- Closes the belt drive on the side of a welding robot's wrist. The opposite side needs a cover too, with its outline mirrored.
- Datum: the tilt axis, at the housing's flat side face.
- The face is 96 mm high. It runs 275 mm to the rear, where it is square, and ends in front in a 48 mm radius about the datum. There the housing is bored, up to 80 mm wide about the datum.
- M4 threads (x forward, z up): −270.5, 0; 44, 0; −177, ±44; −58, ±44.
- Belts, pulleys and a motor plate stand up to 27 mm above the face. They lie within 32 mm of the centre line, from x −230 to 31.
- A rubber gasket, 2 mm thick and 7 mm wide, is to be squeezed to 1.6 mm.
- Hot spatter, dust and knocks.
- 400 a year.

Hot spatter rules out a plastic hood, and the shape is too deep for a simple folded sheet. Sand-cast A356 suits 400 a year. The outline and the screws are symmetrical about the centre line, so one pattern serves both sides.

The cover is 33 mm high with a 4 mm roof. That leaves 29 mm inside, 2 mm above the highest screw head. The crown stands 8.5 mm in from the rim, and its sides taper so that it leaves the mould. The flange round it is 5 mm thick, with a shallow spot face for each screw.

A gasket between two plain faces could be crushed by the screws. Here a 4 mm land at the rim bears on the housing, and the gasket lies inside it in a rebate 1.6 mm deep. The metal faces meet when the squeeze is right. In front the housing's bore leaves only 4 mm of face under the gasket, and 1.75 mm beside the front screw's hole. That is the seal's weakest spot; the land and the screw's head, metal on metal, shield it from dust.

The part in CadQuery (millimetres):

```python
"""Wrist cover. The origin is the tilt axis at the housing's face; x points forward, y is the brief's z, and z points away from the housing."""

import cadquery as cq

SQUEEZE = 0.8  # the share of its thickness that an O-ring or a gasket keeps
GASKET_T = 2
GASKET_GAP = SQUEEZE * GASKET_T
CLEAR = {3: 3.4, 4: 4.5, 5: 5.5, 6: 6.6, 8: 9, 10: 11, 12: 13.5}

WRIST_REAR = -275
WRIST_H = 96
COVER_FLANGE, COVER_H, COVER_RIM, COVER_WALL, COVER_STOCK = 5, 33, 8.5, 4, 3.5
COVER_LAND = 4
REBATE_R = 7
COVER_SPOTS = [(WRIST_REAR + 4.5, 0), (WRIST_H / 2 - 4, 0)] + [(x, side * (WRIST_H / 2 - 4)) for x in (-177, -58) for side in (1, -1)]


def wrist_outline(inset, z=0, radius=5):
    """The side of the wrist: square at the rear, round about the tilt axis."""
    r = WRIST_H / 2 - inset
    rear = WRIST_REAR + inset
    return (
        cq.Workplane("XY", origin=(0, 0, z))
        .moveTo(0, r)
        .lineTo(rear + radius, r)
        .tangentArcPoint((-radius, -radius))
        .lineTo(rear, radius - r)
        .tangentArcPoint((radius, -radius))
        .lineTo(0, -r)
        .threePointArc((r, 0), (0, r))
        .close()
    )


def cover_room():
    """The cored hollow for the belt"""
    return (
        wrist_outline(COVER_RIM + COVER_WALL, -COVER_STOCK, 6)
        .extrude(COVER_H - COVER_WALL + COVER_STOCK, taper=4)
        .faces(">Z")
        .edges()
        .fillet(3.5)
    )


def cover_casting():
    """The outside as cast; the mould parts at the underside of the flange."""
    crown = (
        wrist_outline(COVER_RIM, COVER_FLANGE, 10)
        .extrude(COVER_H - COVER_FLANGE, taper=5)
        .faces(">Z")
        .edges()
        .fillet(7)
    )
    # the foot of the crown, inside the flange's own rim
    reach = WRIST_H / 2 - COVER_RIM / 2
    foot = cq.selectors.BoxSelector(
        (WRIST_REAR + COVER_RIM / 2, -reach, COVER_FLANGE - 0.01),
        (reach, reach, COVER_FLANGE + 0.01),
        boundingbox=True,
    )
    return (
        wrist_outline(0, -COVER_STOCK)
        .extrude(COVER_FLANGE + COVER_STOCK, taper=2)
        .union(crown)
        .edges(foot)
        .fillet(2)
    )


cover = cover_casting().cut(cover_room())

# the machined underside
cover = cover.cut(cq.Workplane("XY").circle(300).extrude(-8))
cover = cover.cut(wrist_outline(COVER_LAND, 0, REBATE_R).extrude(GASKET_GAP))

# screw holes with spot faces
result = (
    cover.copyWorkplane(cq.Workplane("XY", origin=(0, 0, COVER_FLANGE + 1)))
    .pushPoints(COVER_SPOTS)
    .cboreHole(CLEAR[4], 7.5, 1.5)
)
```
